This piece anchors the two links of a lever clamp to the top of its air cylinder. Origin: rod axis, top face of the body; y points to the work.

The links turn on a 9 mm pin along x, at y = 20, z = 18.5. Their inner faces are 19.3 mm apart. With the clamp open, the underside of the arm comes to 10.8 mm from the pin's centre.

The body offers two M6 threads at x = ±20, y = 20, with seats 10 mm across and 2 mm deep at their mouths. It ends at x = ±26 and y = 26. A round boss, 26 mm across, stands 3.25 mm high round the rod.

At the highest air pressure the links pull straight up with 2.0 kN. The pin must line up with the arm without adjustment: allow 0.05 mm sideways. Expect coolant mist and chips. Quantity: 3,000 a year.

The pull of 2.0 kN lies midway between the screws, so a plain foot with one central lug will do. It is milled from C45 bar, reamed, and nickel plated against coolant with the pin hole plugged.

The lug is 19 mm wide and leaves the links 0.15 mm a side. Its eye has a 9 mm radius: that gives the pin a 4.5 mm wall and still clears the open arm by 1.8 mm. The stem below is 12.5 mm deep, as is the foot.

Under the foot, a 9.92 mm pilot round each screw enters the body's seats. They hold the pin within 0.04 mm sideways and 0.12°, so nobody has to set it.

The foot is 7 mm thick. Beside the lug it bends under 998 N × 10.5 mm, about 130 MPa if the clamped ends give no help. A hollow 4.3 mm high under it widens the gap to the boss, which would otherwise be 0.5 mm.

The model, in build123d:

```python
"""Bracket. Its origin lies midway between the screws, at the underside of the foot: x = 0, y = 20, z = 0 from the rod axis and the top face of the body. Pin C is the pin of the links."""

from build123d import *

EDGE = 0.3  # broken edges and lead-ins of holes
SLIP = 0.04  # play of a pin or spigot, taken off the shaft
BODY_W = 52
BODY_H = 60
BODY_CORNER = 2.3
HOLE_PITCH = 40
PILOT_SEAT_D = 10
C_Y, C_Z = HOLE_PITCH / 2, BODY_H + 18.5
PIN_D = 9
ARM_W = 19
FOOT_W = 12.5
FOOT_T = 7
LUG_EYE_R = 9  # the head of the lug, between the links, leaves the hole of pin C a wall of half its diameter
LUG_BLEND = 8
LUG_ROOT_R = 1
ARCH_D, ARCH_H, ARCH_R = 38, 4.3, 3  # hollow under the foot, round the boss
PILOT_D, PILOT_H = PILOT_SEAT_D - 2 * SLIP, 1.8  # one round each screw; together they place the bracket and keep it square
SCREW_HOLE_D = 6.6
LUG_PIN = C_Z - BODY_H
FOOT_BACK = BODY_W / 2 - C_Y
FOOT_FRONT = FOOT_BACK - FOOT_W
HANGING = (Align.CENTER, Align.CENTER, Align.MAX)


def turned(profile):
    """The half section of a round piece, from its (radius, z) corners."""
    with BuildSketch(Plane.XZ) as half:
        with BuildLine():
            Polyline(*profile, close=True)
        make_face()
    return half.sketch


def pin_hole(length, diameter=PIN_D):
    """The half section of a reamed pivot hole, chamfered at both mouths."""
    r, z = diameter / 2, length / 2
    return turned([(0, -z), (r + EDGE, -z), (r, EDGE - z), (r, z - EDGE), (r + EDGE, z), (0, z)])


def circles(shape, diameter, z):
    """The round edges of that diameter at that height."""
    round_edges = shape.edges().filter_by(GeomType.CIRCLE)
    return [e for e in round_edges if abs(2 * e.radius - diameter) < 1e-3 and abs(e.arc_center.Z - z) < 1e-3]


def foot_outline():
    """The foot of the bracket from above, about the middle between its screws."""
    x, front, back = BODY_W / 2, FOOT_FRONT, FOOT_BACK
    return [(-x, front), (x, front), (x, back - BODY_CORNER), (x - BODY_CORNER, back), (BODY_CORNER - x, back), (-x, back - BODY_CORNER)]


with BuildPart() as bracket:
    with BuildSketch():
        Polygon(*foot_outline(), align=None)
    extrude(amount=FOOT_T)
    # The lug: a stem as wide as the foot, and an eye round pin C
    with BuildSketch(Plane.YZ) as lug:
        with Locations((FOOT_FRONT, 0)):
            Rectangle(FOOT_W, LUG_PIN, align=(Align.MIN, Align.MIN))
        with Locations((0, LUG_PIN)):
            Circle(LUG_EYE_R)
        fillet(lug.vertices().filter_by_position(Axis.Y, FOOT_T, LUG_PIN, inclusive=(False, False)), LUG_BLEND)
    extrude(amount=ARM_W / 2, both=True)
    roots = bracket.edges().filter_by(Axis.Y).group_by(Axis.Z)[-1].filter_by_position(Axis.X, -ARM_W, ARM_W)
    fillet(roots, LUG_ROOT_R)
    with BuildSketch(Plane.XZ.offset(C_Y)) as arch:
        Rectangle(ARCH_D / 2, ARCH_H, align=(Align.MIN, Align.MIN))
        fillet(arch.vertices().sort_by_distance((ARCH_D, ARCH_D))[0], ARCH_R)
    revolve(axis=Axis((0, -C_Y, 0), (0, 0, 1)), mode=Mode.SUBTRACT)
    with GridLocations(HOLE_PITCH, 0, 2, 1):
        Cylinder(PILOT_D / 2, PILOT_H, align=HANGING)
        with Locations((0, 0, FOOT_T)):
            Hole(SCREW_HOLE_D / 2)
    chamfer(circles(bracket, PILOT_D, -PILOT_H), EDGE)
    revolve(Pos(0, 0, LUG_PIN) * Rot(0, 90, 0) * pin_hole(ARM_W), Axis((0, 0, LUG_PIN), (1, 0, 0)), mode=Mode.SUBTRACT)

result = bracket.part
```
